- Joins a landing leg to the flat underside of a drone's 25 mm wide rail, at the front right and rear left.
- Datum: where the leg's axis meets the rail's underside.
- Seen from outside the aircraft, facing the rail, the leg runs down, 11.2° outward toward the viewer and 6° to the right.
- Rail: two M5 threads, 32 mm either side of the datum along the rail and 2.5 mm outboard.
- Leg: 25 mm tube. Its end lies 9 mm down the axis, and a sideways 5.5 mm cross hole lies 33 mm down.
- Landing at 3 g pushes up with 515 N. The foot's offset adds up to 20 N m along the rail; a brace lower down takes the sideways moment.
- The leg must come off for replacement.
- Mud, fertiliser and daily washing.
- Quantity: 3,000 a year.

Two angles at once between a flat face and a round bore would be awkward to machine or weld. Die-cast A380 puts them in the tool, and 3,000 a year supports one.

The bore is finished to 25.2 mm over 37 mm of leg. It ends at a shoulder round a 20 mm core hole, so the landing push goes into metal and the cross bolt keeps the leg from dropping or turning. Outside, the barrel tapers at 1° a side for release, which leaves about 2.6 mm of wall at the mouth.

The flange is 6 mm thick and widest round the barrel, where the load arrives. It narrows toward the two screws. With those 64 mm apart, 20 N m becomes about 310 N at a screw, which is light work for M5.

Screw and bolt holes are drilled at 5.5 mm. A short chamfer at the mouth leads the leg in. Powder coating keeps fertiliser off the alloy outside. The bore is masked, because a coat of 0.06 to 0.1 mm would take most or all of the 0.1 mm that the leg has on each side. Its bare alloy is greased before the leg goes in, so that the leg doesn't corrode fast and still comes off.

The part in FreeCAD (millimetres):

```python
"""Leg socket B."""

import FreeCAD as App
import Part
from FreeCAD import Vector
from math import cos, radians, sin, tan

RAIL_X = 172
RAIL_W = 25
RAIL_H = 60
CLEAR = {3: 3.4, 4: 4.5, 5: 5.5, 6: 6.6}  # clearance holes
RAIL_MID = RAIL_X - RAIL_W / 2
RAIL_TOP = RAIL_H / 2
SPLAY, RAKE, LEG_X, LEG_Y = radians(11.2), radians(6), 157, -262
LEG_D = 25
LEG_SOCKET_DEPTH, LEG_SCREWS, LEG_FLANGE, LEG_START, LEG_BOLT_AT = 46, (-32, 32), 6, 9, 33


def slope(angle):
    return tan(radians(angle))


def post(z0, z1, d, draft=0):
    """An upright cylinder that narrows from z0 to z1 by the draft."""
    height, base, way = abs(z1 - z0), Vector(0, 0, z0), Vector(0, 0, z1 - z0)
    if draft:
        return Part.makeCone(d / 2, d / 2 - height * slope(draft), height, base, way)
    return Part.makeCylinder(d / 2, height, base, way)


def outline(corners, z, inset=0):
    """A wire at z from counterclockwise corners (x, y, radius), moved inwards by the inset."""
    points = [Vector(x, y, z) for x, y, _ in corners]
    count = len(points)
    normals = []  # outward, of the side that leaves each corner
    for i in range(count):
        side = points[(i + 1) % count] - points[i]
        normals.append(Vector(side.y, -side.x, 0).normalize())
    arcs = []
    for i in range(count):
        before, after, r = normals[i - 1], normals[i], corners[i][2]
        centre = points[i] - (before + after) * (r / (1 + before.dot(after)))
        middle = (before + after).normalize()
        arcs.append([centre + n * (r - inset) for n in (before, middle, after)])
    edges = []
    for i in range(count):
        edges.append(Part.Arc(*arcs[i]).toShape())
        edges.append(Part.LineSegment(arcs[i][2], arcs[(i + 1) % count][0]).toShape())
    return Part.Wire(edges)


def prism(corners, z0, z1, draft):
    """An outline drawn at z0 and extruded to z1, narrowing by the draft."""
    return Part.makeLoft([outline(corners, z0), outline(corners, z1, (z1 - z0) * slope(draft))], True, True)


# Z runs down the leg, Y along its cross bolt
way = Vector(cos(RAKE) * sin(SPLAY), -sin(RAKE), -cos(RAKE) * cos(SPLAY))
bolt = Vector(-cos(SPLAY), 0, -sin(SPLAY))
LEG_SOCKET = App.Placement(Vector(LEG_X, LEG_Y, -RAIL_TOP), App.Rotation(bolt.cross(way), bolt, way, "ZXY"))
LEG_SOCKET_D, LEG_SOCKET_BORE = 32.4, LEG_D + 0.2
to_socket = LEG_SOCKET.inverse()
LEG_SEATS = [to_socket.multVec(Vector(RAIL_MID, LEG_Y + y, -RAIL_TOP - LEG_FLANGE)) for y in LEG_SCREWS]
down = to_socket.Rotation.multVec(Vector(0, 0, -1))
LEG_FACE = App.Placement(Vector(0, 0, 0), App.Rotation(Vector(0, 0, 1), down))


def leg_slab(z0, z1):
    """A wide slab between two heights over the leg face."""
    return Part.makeBox(400, 400, z1 - z0, Vector(-200, -200, z0)).transformed(LEG_FACE.toMatrix())


def leg_gate_pad():
    seat = max(LEG_SEATS, key=lambda p: p.x)
    return Part.makeBox(1.8, 3.6, 60, Vector(seat.x + 6, seat.y - 1.8, -20)).common(leg_slab(0, 2.8))


def leg_socket_casting():
    (x0, y0, _), (x1, y1, _) = sorted(tuple(seat) for seat in LEG_SEATS)
    socket = prism([(x0 - 8, y0 - 8, 6), (0, -16.8, 20), (x1 + 8, y1 - 8, 6), (x1 + 8, y1 + 8, 6), (0, 16.8, 20), (x0 - 8, y0 + 8, 6)], -10, 16, 2)
    socket = socket.common(leg_slab(-200, LEG_FLANGE))
    socket = socket.fuse(post(-10, LEG_SOCKET_DEPTH, LEG_SOCKET_D, 1)).removeSplitter()
    socket = socket.common(leg_slab(0, 200))
    socket = socket.fuse(leg_gate_pad()).removeSplitter()
    return socket.cut(post(LEG_START + 0.5, -10, 20, 1.5))


def make_leg_socket_a():
    socket = leg_socket_casting()
    socket = socket.cut(post(LEG_START, LEG_SOCKET_DEPTH, LEG_SOCKET_BORE))
    socket = socket.cut(post(LEG_SOCKET_DEPTH, LEG_SOCKET_DEPTH - 0.6, LEG_SOCKET_BORE + 1.2, 45))
    for seat in LEG_SEATS:
        socket = socket.cut(Part.makeCylinder(CLEAR[5] / 2, 11, seat - down * 10, down))
    socket = socket.cut(Part.makeCylinder(CLEAR[5] / 2, 40, Vector(0, -20, LEG_BOLT_AT), Vector(0, 1, 0)))
    return socket.removeSplitter()


result = make_leg_socket_a().mirror(Vector(0, 0, 0), Vector(0, 1, 0))
Part.show(result)
```
